At a toy car's tail, a vibrating disc throws a plume of cool water mist backward. This part covers the disc, seals it and lets the plume out, and it should look like a big exhaust with a smaller tailpipe each side. The datum is the disc's centre on the tank's upright rear face. The disc is 16 mm across and flush with that face. A silicone ring, 12 mm inside and 1.5 mm thick, lies on it and must be squeezed by 0.3 mm. Two 2.6 x 8 tapping screws enter the tank 20 mm to each side and 3 mm below the datum. The disc's two 0.8 mm leads leave downward along the face. A 3 mm lamp, pushed in from below, lights the plume. 50,000 are made a year.

The seal decides the inner face. A recess 15.3 mm across and 1.2 mm deep holds the 1.5 mm ring, so tightening the flange onto the tank squeezes it by the wanted 0.3 mm, however hard the screws are driven.

Behind the ring the throat is 10.8 mm across. It soon opens to about 16 mm, so that the spreading plume wets the wall less. The outside is a 22 mm pipe that ends 10.6 mm behind the tank.

The flange is 2 mm thick, which leaves 6 mm of each screw in the tank. The screws sit at the bottom of 5.8 mm wells in two short stubs. The stubs pass for tailpipes and hide the heads.

A slot 0.7 mm deep grips the 0.8 mm leads, and a 3.15 mm hole from below takes the lamp. The hole is 0.15 mm wider than the lamp, so a drop of glue must hold it and keep water from running out round it. ABS stands the water, and the lamp's hole needs the only side core.

CAD program (FreeCAD, mm):

```python
"""Nozzle. x points rearward and z up; the brief's datum, the disc's centre on the tank's face, is at (10.4, 0, 6)."""

import FreeCAD as App
import Part
from FreeCAD import Vector
from math import radians, sqrt, tan

WALL = 2.0
DRAFT = 1.0
CLEAR_D = 3.0
WELL_D = 5.8
SIDES = (-1, 1)
UP = Vector(0, 0, 1)
FORE = Vector(-1, 0, 0)
AFT = Vector(1, 0, 0)
LED_SEAT = 3.15
FLANGE_X = (7.4, 10.4)
DISC_Z = 6
RING = (12, 1.5)
RING_SQUEEZE = 0.3
NOZZLE_D, NOZZLE_END, EXHAUST_Y, EXHAUST_Z, EXHAUST_D = 22, 21, 20, 3, 9.6
PLUME_X = 16
LEAD_SLOT = 0.7
RING_ROOM = RING[1] - RING_SQUEEZE


def boss(at, way, d, length, draft=DRAFT):
    """A round boss from its root; d holds at its tip."""
    return Part.makeCone(d / 2 + length * tan(radians(draft)), d / 2, length, at, way)


def turned(profile):
    """An (r, x) profile revolved about the disc's axis."""
    points = [Vector(x, 0, DISC_Z + radius) for radius, x in profile]
    section = Part.Face(Part.makePolygon(points + points[:1]))
    return section.revolve(Vector(0, 0, DISC_Z), AFT, 360)


def mist_flange(x, thickness):
    """The disc's round flange, joined with the slot shape around the exhausts."""
    radius, end = NOZZLE_D / 2, EXHAUST_D / 2
    top, low = EXHAUST_Z + end, EXHAUST_Z - end
    y_top = sqrt(radius**2 - (top - DISC_Z)**2)
    y_low = sqrt(radius**2 - (low - DISC_Z)**2)

    def line(a, b):
        return Part.LineSegment(Vector(x, *a), Vector(x, *b)).toShape()

    def arc(a, b, c):
        return Part.Arc(Vector(x, *a), Vector(x, *b), Vector(x, *c)).toShape()

    outline = Part.Wire([
        arc((-y_top, top), (0, DISC_Z + radius), (y_top, top)),
        line((y_top, top), (EXHAUST_Y, top)),
        arc((EXHAUST_Y, top), (EXHAUST_Y + end, EXHAUST_Z), (EXHAUST_Y, low)),
        line((EXHAUST_Y, low), (y_low, low)),
        arc((y_low, low), (0, DISC_Z - radius), (-y_low, low)),
        line((-y_low, low), (-EXHAUST_Y, low)),
        arc((-EXHAUST_Y, low), (-EXHAUST_Y - end, EXHAUST_Z), (-EXHAUST_Y, top)),
        line((-EXHAUST_Y, top), (-y_top, top)),
    ])
    return Part.Face(outline).extrude(AFT * thickness)


face, r = FLANGE_X[1], NOZZLE_D / 2
part = mist_flange(face, WALL)
part = part.fuse(turned([(0, face + WALL), (r - 0.1, face + WALL), (r - 0.3, NOZZLE_END - 2), (r - 1, NOZZLE_END - 2),
                         (r - 1.4, NOZZLE_END), (0, NOZZLE_END)])).removeSplitter()
part = part.cut(turned([(0, face), (RING[0] / 2 + RING[1] + 0.15, face), (RING[0] / 2 + RING[1] + 0.15, face + RING_ROOM),
                        (5.4, face + RING_ROOM), (5.4, face + 2.4), (r - 3.2, face + 3.2), (r - 2.8, NOZZLE_END), (0, NOZZLE_END)]))
length = NOZZLE_END - 3 - face - WALL
for side in SIDES:
    y = side * EXHAUST_Y
    part = part.fuse(boss(Vector(face + WALL, y, EXHAUST_Z), AFT, EXHAUST_D - 0.4, length))
    part = part.cut(boss(Vector(NOZZLE_END - 3, y, EXHAUST_Z), FORE, WELL_D, length))
    part = part.cut(Part.makeCylinder(CLEAR_D / 2, WALL, Vector(face, y, EXHAUST_Z), AFT))
part = part.cut(Part.makeBox(LEAD_SLOT, 3.2, r - 6, Vector(face, -1.6, DISC_Z - r - 1)))  # grips the disc's leads
part = part.cut(Part.makeCylinder(LED_SEAT / 2, 4, Vector(PLUME_X, 0, DISC_Z - r), UP))  # for the lamp

result = part.removeSplitter()
Part.show(result)
```
